A servo motor's power socket has to stand above the motor, because its cable leaves to the rear over the plug of a second socket. The pedestal is the piece between motor and power socket. Its datum is the centre of its footprint.

- Below: the flat top of the motor, with M3 threads on a 36 mm square.
- Above: a socket flange 44 mm square with holes to match. A plug 20 mm across hangs 15.5 mm below it.
- Inside: four leads loop round that plug, out to 18.7 mm from the centre. Three then turn down into the motor through a grommet, whose rim reaches 19.7 mm to the rear. The fourth ends at an earth lug screwed to the motor's top, which reaches 19 mm to the side.
- A 1 mm rubber gasket at each end should close to 0.85 mm and no further.
- The second socket's flange seats level with the motor's top. Both elbow plugs are alike, 10 mm in radius where the cable leaves; the cable is 7.5 mm thick.
- The socket must be earthed to the motor through this part. The motor's top and the socket's flange are painted.
- Height up to 45 mm. Coolant splash. 3,000 a year.

The cable needs at least 10 + 3.75 = 13.8 mm of lift to pass over the rear plug. The hanging plug needs 15.5 mm, with room under it for the leads to bend down. A height of 28 mm covers both.

A square tube with a screw hole in each corner has one section all the way up, so it is cut from a 6063-T6 extrusion. It is 46 mm square with 3 mm walls, which leaves 40 mm inside: 1.3 mm beside the looped leads, 1 mm beside the earth lug and 0.3 mm beside the grommet. The corners are thickened round 3.4 mm holes for long M3 screws.

Both ends are milled alike and leave four round feet, 5.6 mm across and 0.85 mm high. They stop the gaskets at the right squeeze. The pedestal is painted but the feet stay bare, so they can also carry the earth connection from socket to motor. They do so only on bare metal: the motor's top and the underside of the socket's flange must be kept free of paint, 7 mm across, at each of the eight feet.

The part in build123d (millimetres):

```python
"""Pedestal. z = 0 is the tube's lower end; the feet stand on the motor 0.85 below it."""

from build123d import *

pedestal_w, pedestal_h, pedestal_wall = 46, 28, 3
foot_d = 5.6  # four bare feet at each end earth the pedestal and limit its gaskets' squeeze
socket_holes = 36
gasket_gap = 0.85
socket_screws = [(a * socket_holes / 2, b * socket_holes / 2) for a in (-1, 1) for b in (-1, 1)]


def pedestal_profile():
    with BuildSketch() as room:
        Rectangle(pedestal_w - 2 * pedestal_wall, pedestal_w - 2 * pedestal_wall)
        with Locations(*[(1.1 * x, 1.1 * y) for x, y in socket_screws]):
            RectangleRounded(11, 11, 3.7, mode=Mode.SUBTRACT)
        fillet(room.vertices().filter_by(lambda v: max(abs(v.X), abs(v.Y)) > pedestal_w / 2 - pedestal_wall - 0.01), 1)
    with BuildSketch() as profile:
        RectangleRounded(pedestal_w, pedestal_w, 3)
        add(room.sketch, mode=Mode.SUBTRACT)
        with Locations(*socket_screws):
            Circle(1.7, mode=Mode.SUBTRACT)
    return profile.sketch


with BuildPart() as piece:
    extrude(pedestal_profile(), pedestal_h, dir=(0, 0, 1))
    with Locations(*[(x, y, pedestal_h / 2) for x, y in socket_screws]):
        Cylinder(foot_d / 2, pedestal_h + 2 * gasket_gap)
        Hole(1.7)

result = piece.part
```
